- The bearing in each cheek of a brace's knee, which folds 100 degrees whenever the child sits.
- Datum: the knee axis at the block's middle plane.
- The cheeks' inner faces are 12.2 mm apart. Each has a 10 mm H7 hole; at its lower edge the cheek ends 12.1 mm from the middle plane.
- A steel tongue, 10 mm thick, swings between them with 0.1 mm of end play in all. Its hardened pin measures 8.01 mm and reaches 12 mm to each side, with 0.8 mm chamfers.
- A pawl fills the slot from 9.7 mm in front of the axis; stay clear of it.
- Load: 2,260 N across each bearing when the lock holds during a running step, and side thrust from the tongue.
- Greased at assembly; rain and dust.
- Quantity: 400 a year.

High load, slow swing and a little grease suit phosphor bronze on a hardened pin. The pin bears over about 6.15 mm of each bush, so the pressure is 2,260 / (8 × 6.15) = 46 MPa.

The bush is 7 mm long, which takes it almost to the outside of the cheek at its thinnest. Its body is turned to 10.03 mm and pressed in from the slot, with a 0.3 mm chamfer to start it. Pressing closes the 8.06 mm bore to about 8.03, leaving 0.02 mm on the pin.

The flange takes the side thrust. Its thickness follows from the slot: (12.2 - 10 - 0.1) / 2 = 1.05 mm. The end play depends on it, so its face is held to 0.03 mm. At 16 mm across, it stays 1.7 mm clear of the pawl.

The part in CadQuery (millimetres):

```python
"""Knee bush. Pressed into a cheek from the slot; the tongue runs against its flange.

The origin is on the knee axis in the flange's running face, 5.05 mm from the block's middle plane; z points outward through the cheek.
"""

import cadquery as cq

SLOT_W = 12.2
BUSH_D = 10  # H7 housing of the 8 mm plain bushes
KNEE_BUSH_L, KNEE_BUSH_FLANGE, KNEE_BUSH_BORE, KNEE_BUSH_PRESS = 7, 16, 8.06, 0.03  # one in each cheek, greased; pressing closes the bore to 8.03
KNEE_END_PLAY = 0.1  # of the tongue between the two flanges
TONGUE_T = 10
KNEE_FLANGE_T = (SLOT_W - TONGUE_T - KNEE_END_PLAY) / 2

bush = (
    cq.Workplane("XY")
    .circle(KNEE_BUSH_FLANGE / 2)
    .extrude(KNEE_FLANGE_T)
    .union(cq.Workplane("XY").circle((BUSH_D + KNEE_BUSH_PRESS) / 2).extrude(KNEE_BUSH_L))
    .faces(">Z")
    .edges()
    .chamfer(0.3)
    .faces(">Z")
    .workplane()
    .hole(KNEE_BUSH_BORE)
)

result = bush
```
